Two of these hold the pivot shaft of a swinging arm that carries a disc brush under a sweeper.

- Each is welded to the front face of a cross beam 60 mm high. Measured from that face and the beam's mid-height, the shaft's axis lies 45 mm ahead and 180 mm below.
- The shaft is 20 mm in diameter and 82 mm long. It doesn't turn. Washers of 32 mm, screwed to its ends, hold it between the two hangers, whose outer faces lie flush with its ends.
- The arm's sleeve and bushes take up 69 mm of the shaft, between the hangers.
- If the brush hits a kerb, each hanger takes 500 N fore and aft and 100 N sideways at the shaft.
- Wet, salty road spray.
- Needed: 800 a year.

The shaft leaves 82 − 69 = 13 mm for two hangers, so each can be 6 mm thick with some end play left. A flat plate of mild steel does the job: laser-cut, welded on edge to the beam, powder-coated.

The plate is widest where it leaves the beam, about 51 mm, and narrows to 47 at the shaft. The force acts 146 mm below the plate's corner at the beam. Fore and aft that gives 500 × 146 / 2,600 = 28 MPa. Sideways the plate is weak, and 100 N gives 100 × 146 / 306 = 48 MPa. A kerb brings both at once, and at one corner of the section they add up to 28 + 48 = 76 MPa, still only a third of yield.

The hole is 20.3 mm. The shaft stands still in it, so the laser's accuracy is enough and no reaming is needed. At least 20 mm of steel lies between the hole's centre and the edges, which gives the 32 mm washer a full seat.

The part in build123d (millimetres):

```python
"""Inner hanger, drawn in the sweeper's side view: x runs to the rear, y up from the road.
The beam's front face is at x = -340, its mid-height at y = 370."""

from build123d import *

RAIL = (40, 60, 3)
FRAME_TOP = 400
HOOP_X = (-320, 530)
BEAM_FRONT = HOOP_X[0] - RAIL[0] / 2
PIVOT_D = 20
INNER_PIVOT = (-385, 190)
UP = (0, 0, 1)
BASE = (Align.CENTER, Align.CENTER, Align.MIN)


def spot(place, *at):
    return (place * Pos(*at or (0, 0, 0))).position


def way_of(place, way=UP):
    return spot(place, *way) - place.position


def outline(points):
    """A closed sketch. A third number rounds that corner, or chamfers it if it is negative."""
    with BuildSketch() as sketch:
        with BuildLine():
            Polyline(*[p[:2] for p in points], close=True)
        make_face()
        for x, y, size in (p for p in points if len(p) > 2):
            corner = sketch.vertices().sort_by_distance((x, y, 0))[0]
            (fillet if size > 0 else chamfer)(corner, abs(size))
    return sketch.sketch


def prism(sketch, z0, z1, mode=Mode.ADD, place=Location()):
    extrude(place * Pos(0, 0, z0) * sketch, z1 - z0, dir=way_of(place), mode=mode)


def placed(places):
    return [p if isinstance(p, Location) else Pos(*p) for p in places]


def rounds(d, z0, z1, places=((0, 0),), mode=Mode.ADD):
    with Locations(*[p * Pos(0, 0, z0) for p in placed(places)]):
        Cylinder(d / 2, z1 - z0, align=BASE, mode=mode)


def holes(d, places=((0, 0),), z0=-20, z1=20):
    rounds(d, z0, z1, places, Mode.SUBTRACT)


def lug(points, t, d, *pins):
    with BuildPart() as part:
        prism(outline(points), 0, t)
        holes(d, pins)
    return part.part


(x, z), top = INNER_PIVOT, FRAME_TOP - 4

result = lug([(BEAM_FRONT, top), (BEAM_FRONT, top - RAIL[1], 20), (x + 23, z - 22, 20), (x - 23, z - 22, 20), (x, top, 10)], 6, PIVOT_D + 0.3, INNER_PIVOT)
```
